In a three-jaw pneumatic gripper, 600 a year, the housing is cylinder, jaw guide and mount; it holds 8 bar and stays within 72 mm across. Heights count from the robot face: a 50 mm rear cover ends at 4.5 mm, its 36.92 mm spigot at 7 mm; a 35.8 mm piston with a 1.78 mm X-ring rises to its stop at 16.4 mm, and its 13.96 mm stem, sealed alike, runs on upward into a wedge, whose three hooks, 5.8 mm wide and 18.8 mm out, draw the jaws and come down to 22.4 mm; three jaws 120° apart, 7.5 mm wide, slide above 26.5 mm on 15° ribs at 28.3, 30.6 and 32.9 mm, reaching 5.25 mm from the jaw's middle; a centre tube's three 4.9 mm lugs, 12 mm out, lie at 32.7 to 35.2 mm under a 28.3 mm cover. It takes three M4 robot bolts on a 44 mm circle, or M3 bolts from the front, two M5 air ports 15 mm apart and two 4 mm round switches. Under each air port, 20 mm from the axis toward the ports' flat, the rear cover has an M3 rear port; a third M5 port purges the wedge's chamber.

Cylinder and guides have to be true to one axis, so I cut both into one piece of 7075-T6, turned from a slug, then milled. The guide grooves are broached to size with 0.02 mm of play at each flank, and hard anodising gives them and the bores a wearing skin.

The bore is 36 mm in a 50 mm barrel. Two 4.2 mm switch grooves, 21.6 mm from the axis, leave 1.5 mm of wall to the bore. At the mouth, relieved to 37 mm so that the piston's seal clears the air inlet, they leave 1.0 mm, which sees 15 MPa at 8 bar.

A full M5 thread doesn't fit in that barrel, so the ports go into a flat of the 65 mm flange, 21 mm up, and 2 mm passages lead from them toward both ends of the cylinder. Notches 6.4 mm wide let M3 bolts in from the front, through the core of the M4 threads. The lug pockets are 5.1 mm wide.

CAD program (CadQuery, mm):

```python
"""Housing."""

from math import cos, radians, sin, tan
import cadquery as cq

JAW_ANGLES = (90, 210, 330)
FLAT_ANGLES = (30, 150, 270)
FRONT = 270
EDGE, SMALL_EDGE = 0.3, 0.15
BODY_D, BARREL_D = 65, 50
BASE_Z, FLANGE_Z, LEDGE_Z, DECK_Z = 4.5, 16.7, 25.7, 36
FLANGE_FLAT, DECK_FLAT = 27, 24
BEVEL_W, BEVEL_ANGLE = 1.5, 30
BEVEL_H = BEVEL_W / tan(radians(BEVEL_ANGLE))
BEVEL_BREAK = SMALL_EDGE / (1 - tan(radians(BEVEL_ANGLE)))  # height of the 45 degree break between bevel and deck
LEDGE_FILLET, LEDGE_CHAMFER = 0.5, 0.4
NOTCH_W, NOTCH_EDGE = 6.4, 0.25
PUSHER_R, PUSHER_D = 16.5, 3
PUSHER_DEPTH = 6.5
WINDOW_W, WINDOW_H, WINDOW_Z = 2, 4.5, 32.2
LABEL_SIDE, LABEL_R, LABEL_PITCH = 30, 18.5, 26
LABEL_L = 9
LABEL_W = 3.2
LABEL_GAP, LABEL_DEPTH = 0.15, 0.4
MOUNT_R, MOUNT_D, MOUNT_DRILL = 22, 4, 3.3
MOUNT_THREAD = 8
RIM_R = 21.5  # circle of the base screws and the pin, which fix the rear cover
PIN_ANGLE = 210
PIN_HOLE_D, PIN_HOLE_DEPTH = 2.03, 4.2  # a slip fit in the housing
BASE_SCREW_ANGLES = [jaw + side for jaw in JAW_ANGLES for side in (-20, 20)]
BASE_SCREW_D = 2.5
BASE_SCREW_THREAD = 7.2
SENSOR_ANGLES = (250, 170)
SENSOR_R, SENSOR_D, SENSOR_SLOT = 21.6, 4.2, 3.5
MOUTH_Z, MOUTH_D, MOUTH_FLOOR = 29.8, 5.4, 19.3
BORE_D = 36
STEM_D = 14
ROOF_Z = 16.4
RELIEF_D, RELIEF_Z = 37, 7.8
LEAD_W, LEAD_ANGLE = 0.35, 20  # lead-in for seals
LEAD_H = LEAD_W / tan(radians(LEAD_ANGLE))
BORE_Z = RELIEF_Z + (RELIEF_D - BORE_D) / 2 / tan(radians(LEAD_ANGLE))
X_GROOVE_W = 2.15
X_GROOVE_DEPTH = 1.5
STEM_SEAL_Z = 18.5
PORT_SIDE, PORT_ASIDES, PORT_Z = 30, (-7.5, 7.5), 21
PORT_D, PORT_FULL_THREAD, PORT_TAP_LEAD = 5, 4.5, 1.6
PORT_THREAD = PORT_FULL_THREAD + PORT_TAP_LEAD
PASSAGE_OUT, ROOF_INLET_OUT = 20, 14.5  # from the axis toward the ports' flat
PASSAGE_D, ROOF_INLET_D = 2, 1.8
CLOSING_PASSAGE_DEPTH = FLANGE_FLAT - ROOF_INLET_OUT + PASSAGE_D / 2
INLET_R, INLET_D, INLET_H = 16.8, 9, 1
PURGE_X = 10
PURGE_Z = 22.3
PURGE_THREAD = 6.5
PURGE_PASSAGE_DEPTH = 20
JAW_W = 7.5
RIB_Z, RIB_PITCH, RIB_COUNT, RIB_H, RIB_TIP, RIB_ANGLE = 28.3, 2.3, 3, 1.5, 0.6, 15
RIB_ZS = [RIB_Z + k * RIB_PITCH for k in range(RIB_COUNT)]
GUIDE_W, GUIDE_Z = 7.8, 26.3
GUIDE_PLAY = 0.02  # at each flank and rib tip as cut; anodising leaves 0.008, and the jaws are graded to their guides
POCKET_R, POCKET_Z = 16, 22  # room for the hooks when the jaws are closed
COVER_Z = 35.2
RECESS_D = 28.6
COVER_SCREW_R = 10
COVER_SCREW_D = 2
COVER_SCREW_THREAD = 5.2
LUG_T = 2.5
LUG_Z = COVER_Z - LUG_T
RECESS_Z = COVER_Z - 0.15  # the cover bears on the lugs, clear of its recess's floor
COLLAR_ROOM_D, LUG_POCKET_R, LUG_POCKET_W, LUG_POCKET_FILLET = 17.4, 13.4, 5.1, 1.5
PITCH = {1.6: 0.35, 2: 0.4, 2.5: 0.45, 3: 0.5, 4: 0.7, 5: 0.8, 8: 1.25}
DRILL_POINT = 140


def tap_drill(d):
    return round(d - PITCH[d] + 0.001, 1) if d > 3 else round(d - PITCH[d], 2)


def tap_drill_depth(d, thread):
    return round(thread + 1.6 * PITCH[d], 1)


def polar(r, angle, z=0):
    return r * cos(radians(angle)), r * sin(radians(angle)), z


def turned(angles):
    return [cq.Location((0, 0, 0), (0, 0, angle)) for angle in angles]


def from_above(r, angles, z):
    return [cq.Location(polar(r, angle, z)) for angle in angles]


def from_below(r, angles, z):
    return [cq.Location(polar(r, angle, z), (180, 0, 0)) for angle in angles]


def from_side(r, angle, z, aside=0):
    """A plane that looks outward at this angle, with its y upward."""
    across = cq.Vector(*polar(1, angle + 90))
    return cq.Plane(cq.Vector(*polar(r, angle, z)) + across * aside, across, cq.Vector(*polar(1, angle)))


def port_points(out, z):
    """A point on each side port's line, or under it, this far from the axis toward the ports' flat."""
    return [from_side(out, PORT_SIDE, z, aside).origin.toTuple() for aside in PORT_ASIDES]


def revolved(*corners):
    """A turned shape about z from its (radius, height) corners."""
    return cq.Workplane("XZ").polyline(corners).close().revolve(360, (0, 0, 0), (0, 1, 0))


def point_length(d):
    return d / 2 / tan(radians(DRILL_POINT / 2))


def drilled(d, depth):
    """A blind hole down from z = 0, ending in the drill's point."""
    return revolved((0, 0), (d / 2, 0), (d / 2, -depth), (0, -depth - point_length(d)))


def tapped(d, thread):
    """A blind tapped hole down from z = 0."""
    core, depth = tap_drill(d), tap_drill_depth(d, thread)
    return revolved((0, 0), (d / 2, 0), (d / 2, -thread), (core / 2, -thread), (core / 2, -depth), (0, -depth - point_length(core)))


def lead_in(d, width=EDGE):
    """The 45 degree chamfer at the mouth of a hole, down from z = 0."""
    return revolved((0, 0), (d / 2 + width, 0), (d / 2 - width, -2 * width), (0, -2 * width))


def chamfered_slot(length, width, depth):
    """An oblong pocket down from z = 0, this long between its centres, with a broken upper edge."""
    return (
        cq.Workplane(origin=(0, 0, -depth))
        .slot2D(length + width, width)
        .extrude(depth - SMALL_EDGE)
        .faces(">Z").wires().toPending()
        .extrude(SMALL_EDGE, taper=-45)
    )


def at(shape, places):
    """The shape at each of these places."""
    return cq.Workplane().newObject([shape.val().moved(place) for place in places])


def guide_grooves():
    """One side of the jaw's toothed guide, upward, as (y, z) corners; its flanks and floors stand off the jaw's ribs by the play."""
    a, tip = radians(RIB_ANGLE), JAW_W / 2 + RIB_H
    upper = [(y, RIB_TIP / 2 + (tip - y) * tan(a) + GUIDE_PLAY / cos(a)) for y in (tip + GUIDE_PLAY, GUIDE_W / 2)]
    groove = [*((y, -dz) for y, dz in reversed(upper)), *upper]
    return [(y, z + dz) for z in RIB_ZS for y, dz in groove]


def both_sides(side):
    return [*side, *((-y, z) for y, z in reversed(side))]


def side_relief():
    """What is milled off one side of the housing, here the side toward +x: two flats, the ledge, the bevel and the bolt notch."""
    out = BODY_D / 2 + 1
    flats = (
        cq.Workplane("XZ")
        .polyline([
            (FLANGE_FLAT, FLANGE_Z), (out, FLANGE_Z), (out, DECK_Z), (DECK_FLAT - BEVEL_W - SMALL_EDGE, DECK_Z),
            (DECK_FLAT - BEVEL_W + BEVEL_BREAK * BEVEL_W / BEVEL_H, DECK_Z - BEVEL_BREAK), (DECK_FLAT, DECK_Z - BEVEL_H), (DECK_FLAT, LEDGE_Z),
            (FLANGE_FLAT - LEDGE_CHAMFER, LEDGE_Z), (FLANGE_FLAT, LEDGE_Z - LEDGE_CHAMFER),
        ])
        .close()
        .extrude(BODY_D / 2, both=True)
        .edges(cq.selectors.NearestToPointSelector((DECK_FLAT, 0, LEDGE_Z)))
        .fillet(LEDGE_FILLET)
    )
    notch = (
        cq.Workplane(origin=(FLANGE_FLAT, 0, LEDGE_Z))
        .slot2D(2 * (FLANGE_FLAT - MOUNT_R) + NOTCH_W, NOTCH_W)
        .extrude(DECK_Z - LEDGE_Z - NOTCH_EDGE)
        .faces("<Z").edges().fillet(LEDGE_FILLET)
        .faces(">Z").wires().toPending()
        .extrude(NOTCH_EDGE, taper=-45)
    )
    return flats.union(notch)


def jaw_guide():
    """The toothed slot for a jaw along +x, and the pocket under it for the hook."""
    half = GUIDE_W / 2
    guide = (
        cq.Workplane("YZ")
        .polyline(both_sides([(half, GUIDE_Z), *guide_grooves(), (half, DECK_Z - SMALL_EDGE), (half + SMALL_EDGE, DECK_Z)]))
        .close()
        .extrude(BODY_D / 2 + 1)
    )
    pocket = (
        cq.Workplane(origin=(POCKET_R / 2, 0, POCKET_Z))
        .slot2D(POCKET_R + GUIDE_W, GUIDE_W)
        .extrude(GUIDE_Z - POCKET_Z)
    )
    return guide.union(pocket)


def sensor_groove():
    """A C-groove toward +x, with the round mouth at its top."""
    start, height = (SENSOR_R, 0, BASE_Z), MOUTH_Z - BASE_Z
    slot = cq.Workplane(origin=start).box(BODY_D / 2 - SENSOR_R, SENSOR_SLOT, height, centered=(False, True, False))
    mouth = cq.Workplane(from_side(MOUTH_FLOOR, 0, MOUTH_Z)).circle(MOUTH_D / 2).extrude(BODY_D / 2 - MOUTH_FLOOR)
    return cq.Workplane(origin=start).circle(SENSOR_D / 2).extrude(height).union(slot).union(mouth)


def label_places(z):
    return [
        cq.Location((0, 0, 0), (0, 0, LABEL_SIDE)) * cq.Location((LABEL_R, side * LABEL_PITCH / 2, z), (0, 0, 90))
        for side in (-1, 1)
    ]


def port_places():
    return [cq.Location(from_side(FLANGE_FLAT, PORT_SIDE, PORT_Z, aside)) for aside in PORT_ASIDES]


def inlet_point(r, z):
    """On the radius through the opening passage."""
    x, y, _ = (cq.Vector(*port_points(PASSAGE_OUT, 0)[0]).normalized() * r).toTuple()
    return x, y, z


def lug_pocket():
    """The pocket toward +x for one lug of the centre tube."""
    return (
        cq.Workplane(origin=(0, 0, LUG_Z))
        .box(LUG_POCKET_R, LUG_POCKET_W, RECESS_Z - LUG_Z - EDGE, centered=(False, True, False))
        .edges("|Z").fillet(LUG_POCKET_FILLET)
        .faces(">Z").wires().toPending()
        .extrude(EDGE, taper=-45)
    )


body, barrel, bore, relief, stem, room = BODY_D / 2, BARREL_D / 2, BORE_D / 2, RELIEF_D / 2, STEM_D / 2, COLLAR_ROOM_D / 2
seal, seal_low, seal_high = stem + X_GROOVE_DEPTH, STEM_SEAL_Z - X_GROOVE_W / 2, STEM_SEAL_Z + X_GROOVE_W / 2

# Turned blank with the cylinder, the stem's bore, the room for the tube's collar and the cover's recess
housing = revolved(
    (relief + LEAD_W, BASE_Z), (barrel - EDGE, BASE_Z), (barrel, BASE_Z + EDGE), (barrel, FLANGE_Z), (body - EDGE, FLANGE_Z), (body, FLANGE_Z + EDGE),
    (body, DECK_Z - EDGE), (body - EDGE, DECK_Z), (RECESS_D / 2, DECK_Z), (RECESS_D / 2, RECESS_Z),
    (room, RECESS_Z), (room, LUG_Z), (stem + EDGE, LUG_Z), (stem, LUG_Z - EDGE),
    (stem, seal_high), (seal, seal_high), (seal, seal_low), (stem, seal_low), (stem, ROOF_Z + EDGE), (stem + EDGE, ROOF_Z),
    (bore, ROOF_Z), (bore, BORE_Z), (relief, RELIEF_Z), (relief, BASE_Z + LEAD_H))
housing = (
    housing
    .cut(at(side_relief(), turned(FLAT_ANGLES)))
    .cut(at(jaw_guide(), turned(JAW_ANGLES)))
    .cut(at(sensor_groove(), turned(SENSOR_ANGLES)))
)

# Deck: lug pockets with the cover screws' holes, pusher holes with their windows, pockets for the name plates
window = (
    cq.Workplane(from_side(PUSHER_R, 0, WINDOW_Z))
    .slot2D(WINDOW_H, WINDOW_W, 90)
    .extrude(MOUNT_R - PUSHER_R)
)
housing = (
    housing
    .cut(at(lug_pocket(), turned(FLAT_ANGLES)))
    .cut(at(tapped(COVER_SCREW_D, COVER_SCREW_THREAD), from_above(COVER_SCREW_R, FLAT_ANGLES, LUG_Z)))
    .cut(at(drilled(PUSHER_D, PUSHER_DEPTH), from_above(PUSHER_R, FLAT_ANGLES, DECK_Z)))
    .cut(at(lead_in(PUSHER_D, SMALL_EDGE), from_above(PUSHER_R, FLAT_ANGLES, DECK_Z)))
    .cut(at(window, turned(FLAT_ANGLES)))
    .cut(at(chamfered_slot(LABEL_L - LABEL_W, LABEL_W + 2 * LABEL_GAP, LABEL_DEPTH), label_places(DECK_Z)))
)

# Mounting holes, and the fixing of the rear cover
mount = revolved(
    (0, 0), (MOUNT_D / 2, 0), (MOUNT_D / 2, -MOUNT_THREAD), (MOUNT_DRILL / 2, -MOUNT_THREAD),
    (MOUNT_DRILL / 2, BASE_Z - LEDGE_Z), (0, BASE_Z - LEDGE_Z))
housing = (
    housing
    .cut(at(mount, from_below(MOUNT_R, FLAT_ANGLES, BASE_Z)))
    .cut(at(lead_in(MOUNT_DRILL), from_above(MOUNT_R, FLAT_ANGLES, LEDGE_Z)))
    .cut(at(tapped(BASE_SCREW_D, BASE_SCREW_THREAD), from_below(RIM_R, BASE_SCREW_ANGLES, BASE_Z)))
    .cut(at(drilled(PIN_HOLE_D, PIN_HOLE_DEPTH), from_below(RIM_R, [PIN_ANGLE], BASE_Z)))
    .cut(at(lead_in(PIN_HOLE_D), from_below(RIM_R, [PIN_ANGLE], BASE_Z)))
)

# Each side port meets an upright passage from its rear port
passages = [cq.Location(point, (180, 0, 0)) for point in port_points(PASSAGE_OUT, BASE_Z)]
housing = (
    housing
    .cut(at(tapped(PORT_D, PORT_THREAD), port_places()))
    .cut(at(lead_in(PORT_D, SMALL_EDGE), port_places()))
    .cut(at(drilled(PASSAGE_D, PORT_Z - BASE_Z), passages))
)
# The opening air enters through the relief, the closing air through the roof
roof_inlet = cq.Location(port_points(ROOF_INLET_OUT, ROOF_Z)[1], (180, 0, 0))
housing = (
    housing
    .cut(cq.Workplane(origin=inlet_point(INLET_R, RELIEF_Z - INLET_H)).circle(INLET_D / 2).extrude(INLET_H))
    .cut(at(drilled(PASSAGE_D, CLOSING_PASSAGE_DEPTH), port_places()[1:]))
    .cut(at(drilled(ROOF_INLET_D, PORT_Z - ROOF_Z), [roof_inlet]))
)

# Purge port into the wedge's chamber
purge = [cq.Location(from_side(FLANGE_FLAT, FRONT, PURGE_Z, PURGE_X))]
housing = (
    housing
    .cut(at(tapped(PORT_D, PURGE_THREAD), purge))
    .cut(at(lead_in(PORT_D, SMALL_EDGE), purge))
    .cut(at(drilled(PASSAGE_D, PURGE_PASSAGE_DEPTH), purge))
)

result = housing
```
